Please design the anticlockwise propeller for a 36 g folding drone with four rotors; 400,000 a year.

Datum is the top of the motor can. A plain steel shaft, 1.0 mm in diameter, stands 4.0 mm out of it. The propeller must hold on it without screw or glue, always at the same height. Hover needs 0.09 N from each rotor at about 25,000 rpm, and the motor is rated at 0.7 mN m.

For the pocket, the motor tips over and the propeller stands on edge in a slot of the body, with its blades along the slot. It has 4.4 mm above the shaft's centreline, about 4 mm along the shaft, and 22 mm from axis to slot's end. The slot slants across the blade: its wall on the motor's side is level with the top of the can at radius 13, and 2.5 mm above it at radius 21. The other blade stands out of the body beside the next propeller's; at radius 21 the two would meet 4.2 mm above the can. Underneath: 2.7 mm out to radius 5.8, 3.6 mm to radius 10, then open.

It will hit furniture and fingers. Our moulds fill no edge under 0.25 mm.

The slot admits two blades in one line and no more. I use most of its length, 21 mm of radius, because a larger disc needs less power for the same thrust. The tips lie 3.2 to 3.7 mm above the can, clear of the slot's slanting wall and of the next propeller.

The chord grows to 7.0 mm at 14 mm radius and reaches at most 3.65 mm to one side, where the slot is open below. Nearer the hub the blade is narrow enough for the room under it. Pitch falls from about 26° at 6 mm radius to 8° at 19 mm, as the blade's speed rises outward.

PP bends where a stiffer plastic would snap, and moulds in two halves parted along the blades. The blades are 0.72 to 0.85 mm thick over the working span, with edges of 0.25 mm, the least that fills.

The hub is 3.9 mm across and 4.2 mm high. Its 0.97 mm bore grips the shaft by 0.03 mm, and a step 3.6 mm up stops the shaft's end, which fixes the height. A 0.6 mm hole runs on through the top.

CAD program (CadQuery, mm):

```python
"""Propeller B."""

import cadquery as cq

LAP = 0.3  # height of the lead-in at the bore's mouth, and what it adds to the radius there
MOTOR_Z = -2.3
MOTOR_L = 20.0
SHAFT_OUT = 4.0
HUB_D, HUB_H, HUB_Z, HUB_BORE, HUB_R, HUB_VENT = 3.9, 4.2, 18.1, 0.97, 0.6, 0.6
HUB_SEAT = MOTOR_Z + MOTOR_L + SHAFT_OUT - HUB_Z  # the shaft's end stops on a step in the bore
BLADE_EDGE, BLADE_CAMBER = 0.25, 0.05
BLADE_CHORD = [(0, 0), (0.12, 0.75), (0.35, 1), (0.62, 0.96), (0.87, 0.72), (1, 0)]  # share of the chord, and of the thickness there
BLADE = [
    (1.0, 1.15, 3.2, -1.15, 0.65, 1.1),
    (3.0, 1.7, 3.3, -1.8, 0.7, 1.0),
    (6.0, 2.5, 3.35, -2.6, 0.85, 0.85),
    (10.0, 3.3, 3.25, -3.2, 1.0, 0.8),
    (14.0, 3.65, 3.1, -3.35, 1.3, 0.78),
    (17.0, 3.45, 3.05, -3.0, 1.85, 0.75),
    (19.0, 2.8, 3.05, -2.35, 2.35, 0.75),
    (20.3, 1.8, 3.05, -1.5, 2.7, 0.72),
    (21.0, 0.6, 3.05, -0.45, 2.95, 0.45),
]


def blade_line(row, lift=0.0):
    """Points across a blade, from leading to trailing edge: on its camber line, or its upper (1) or lower (-1) face."""
    r, y0, z0, y1, z1, thick = row
    return [cq.Vector(r, y0 + (y1 - y0) * t, z0 + (z1 - z0) * t + 4 * t * (1 - t) * BLADE_CAMBER * (y0 - y1) + lift * (BLADE_EDGE + full * (thick - BLADE_EDGE)) / 2) for t, full in BLADE_CHORD]


def blade_section(row):
    upper, lower = blade_line(row, 1), blade_line(row, -1)
    shares = [t for t, _ in BLADE_CHORD]
    return cq.Wire.assembleEdges([
        cq.Edge.makeSpline(upper, parameters=shares),
        cq.Edge.makeLine(upper[-1], lower[-1]),
        cq.Edge.makeSpline(lower, parameters=shares),
        cq.Edge.makeLine(lower[0], upper[0]),
    ])


def make_propeller_b():
    """Turns anticlockwise, seen from above. The origin is on the shaft's axis at the hub's underside, 0.4 mm above the top of the motor can."""
    blade = cq.Workplane(obj=cq.Solid.makeLoft([blade_section(row) for row in BLADE]))
    hub = (
        cq.Workplane("XY")
        .circle(HUB_D / 2)
        .extrude(HUB_H)
        .faces(">Z")
        .edges()
        .fillet(HUB_R)
        .rotate((0, 0, 0), (0, 0, 1), 90)
    )
    bore = (
        cq.Workplane("XZ")
        .polyline([
            (0, 0),
            (HUB_BORE / 2 + LAP, 0),
            (HUB_BORE / 2, LAP),
            (HUB_BORE / 2, HUB_SEAT),
            (HUB_VENT / 2, HUB_SEAT),
            (HUB_VENT / 2, HUB_H),
            (0, HUB_H),
        ])
        .close()
        .revolve(360, (0, 0), (0, 1))
    )
    return hub.union(blade).union(blade.rotate((0, 0, 0), (0, 0, 1), 180)).cut(bore)


result = make_propeller_b()
```
